- Soft grip over the first link of a robotic finger. It also presses on a touch-sensing film beneath; 15 a year.
- Datum: the link's lower hinge, z toward the fingertip, palm toward -y.
- The link is 16 mm round. The film, 0.2 mm thick, wraps it from z = 9.5 to 36, so the sleeve sits on 16.4 mm.
- It must stay on without a clamp, and go on over the link's end.
- Lower hinge, bending 90 degrees: behind, a stop reaches z = 8.5 and stands 8.5 mm from the axis. In front, at full bend, a 17 mm round flange lies 9.5 mm from the axis and reaches z = 8.5.
- Upper hinge: the next link, fully bent, lies across the front from z = 39.
- Neighbouring fingers leave room for 22 mm outside diameter.
- Handled daily, indoors.

The sleeve has to grip objects, stretch on and pass pressure to the film, so it is silicone. Its bore is 15.8 mm. On the 16.4 mm film it stretches by about 4 %, which holds it in place. The outside is 20 mm, giving a wall of 2.1 mm.

It runs from z = 4 to 38, 1 mm short of the bent upper link. At the lower end it would foul the hinge on both sides, so a pointed notch, 14 mm wide at the edge and closing at z = 12, is cut through front and back. Behind, it clears the stop; in front, it clears the flange at full bend. The flanks between the notches keep their full length.

The shape is a plain tube with one notch profile straight through, so it can be pressed in a simple mould round a core pin.

CAD program (build123d, mm):

```python
"""Sleeve."""

from build123d import *

SLEEVE_D, SLEEVE_BORE, SLEEVE_Z, NOTCH_W, NOTCH_TOP, NOTCH_R = 20, 15.8, (4, 38), 14, 12, 10


def sleeve_notch():
    """A pointed arch."""
    left, right, top = (-NOTCH_W / 2, SLEEVE_Z[0]), (NOTCH_W / 2, SLEEVE_Z[0]), (0, NOTCH_TOP)
    with BuildSketch(Plane.XZ) as notch:
        with BuildLine():
            RadiusArc(left, top, NOTCH_R)
            RadiusArc(top, right, NOTCH_R)
            Line(right, left)
        make_face()
    return notch.sketch


with BuildPart() as sleeve:
    with BuildSketch(Plane.XY.offset(SLEEVE_Z[0])):
        Circle(SLEEVE_D / 2)
        Circle(SLEEVE_BORE / 2, mode=Mode.SUBTRACT)  # stretched over the contact circuit
    extrude(amount=SLEEVE_Z[1] - SLEEVE_Z[0])
    extrude(sleeve_notch(), SLEEVE_D, both=True, mode=Mode.SUBTRACT)  # the notch at the back clears the stop

result = sleeve.part
```
